Two of these go on each seat, 800 a year: lap straps for a 1/32 ejection seat model, glued along the two sides of the seat cushion.

Datum: a point on the strap's centre line, with the cushion's top as zero height. The cushion is flat for 9.4 mm ahead of the datum. Behind it, the rod that anchors the belt begins at 3.2 mm, and the strap should end just short of that. Sideways, the cushion's edge is 1.35 mm from the centre line. The bucket's wall is nearer, 1.15 mm at the datum. It lies below the cushion's top from 1.5 mm ahead of the datum to 2.4 mm behind it. Beyond that stretch it stands higher than the cushion, and at the anchor end it comes within 0.98 mm of the centre line. On the inner side, a leg loop cast on the cushion, 0.4 mm high, comes within 1.24 mm.

An upright lug with a foot 1.1 mm wide is glued on the strap, between 4.2 mm and 1.4 mm ahead of the datum, so keep that stretch flat. A three-slot buckle should show near the anchor end. Webbing is 1.8 mm wide on this seat and must be no thicker than 0.2 mm. The load is a brush of 0.05 N.

The strap is a straight strip of 0.15 mm brass foil, 1.8 mm wide and nearly 12 mm long. It ends 3.1 mm behind the datum, 0.1 mm short of the anchor rod. The long flat run gives glue under most of the strap and a level seat for the lug. Only the front millimetre lifts, by 0.4 mm.

The buckle is cut in one with the strap, so there is no extra part to place. Its frame is 2.4 mm wide, 1.2 mm to each side, which stays inside the cushion's edge at 1.35 mm and 0.04 mm short of the leg loop, but reaches over the bucket's wall. It is 1.9 mm long and centred 0.6 mm behind the datum, clear of the lug. So it runs from 0.35 mm ahead of the datum to 1.55 mm behind it, where the wall is low enough to pass under it.

Three slots are engraved by laser, 0.3 mm wide and 0.04 mm deep. Cut through, they would leave only the frame's two 0.25 mm side bars to hold the strap together. The strip is annealed before its one small bend.

CAD program (CadQuery, mm):

```python
"""Lap strap."""

from math import atan2, cos, sin, tan
import cadquery as cq

FOIL = 0.15  # of the harness; cut by laser, not etched
BEND_R = 1
ETCH_W, ETCH_DEPTH = 0.3, 0.04  # relief engraved by laser, not half etched
STRAP_W = 1.8
BAR = 0.25
SLOT_PLAY = 0.1
LAP_DRAPE = [(-8.6, 0.4), (-7.6, 0), (3.1, 0)]
LAP_BUCKLE_Y = 0.6


def draped(width, drape, radius=BEND_R):
    """Foil of that width, bent along a drape that rises at its first leg and then lies flat."""
    (y0, z0), (y1, z1), (y2, z2) = drape
    slope = atan2(z0 - z1, y1 - y0)
    half = FOIL / 2
    dy, dz = half * sin(slope), half * cos(slope)
    miter = half * tan(slope / 2)
    under = (y1 - miter, z1)
    over = (y1 + miter, z1 + FOIL)
    return (
        cq.Workplane("YZ")
        .polyline([
            (y0 - dy, z0 + half - dz),
            under,
            (y2, z2),
            (y2, z2 + FOIL),
            over,
            (y0 + dy, z0 + half + dz),
        ])
        .close()
        .extrude(width / 2, both=True)
        .edges(cq.selectors.NearestToPointSelector((0, *under)))
        .fillet(radius + FOIL)
        .edges(cq.selectors.NearestToPointSelector((0, *over)))
        .fillet(radius)
    )


def buckle(width, slots, strap, y):
    """A frame for a strap of that width, with its slots in relief, in one with the strap."""
    frame = (
        cq.Workplane("XY", origin=(0, y, 0))
        .box(
            width + SLOT_PLAY + 2 * BAR,
            slots * (ETCH_W + BAR) + BAR,
            FOIL,
            centered=(True, True, False),
        )
        .edges("|Z")
        .fillet(BAR)
    )
    relief = (
        cq.Workplane("XY", origin=(0, y, FOIL))
        .rarray(1, ETCH_W + BAR, 1, slots)
        .slot2D(width + SLOT_PLAY, ETCH_W)
        .extrude(-ETCH_DEPTH)
    )
    return strap.union(frame).cut(relief)


result = buckle(STRAP_W, 3, draped(STRAP_W, LAP_DRAPE), LAP_BUCKLE_Y)
```
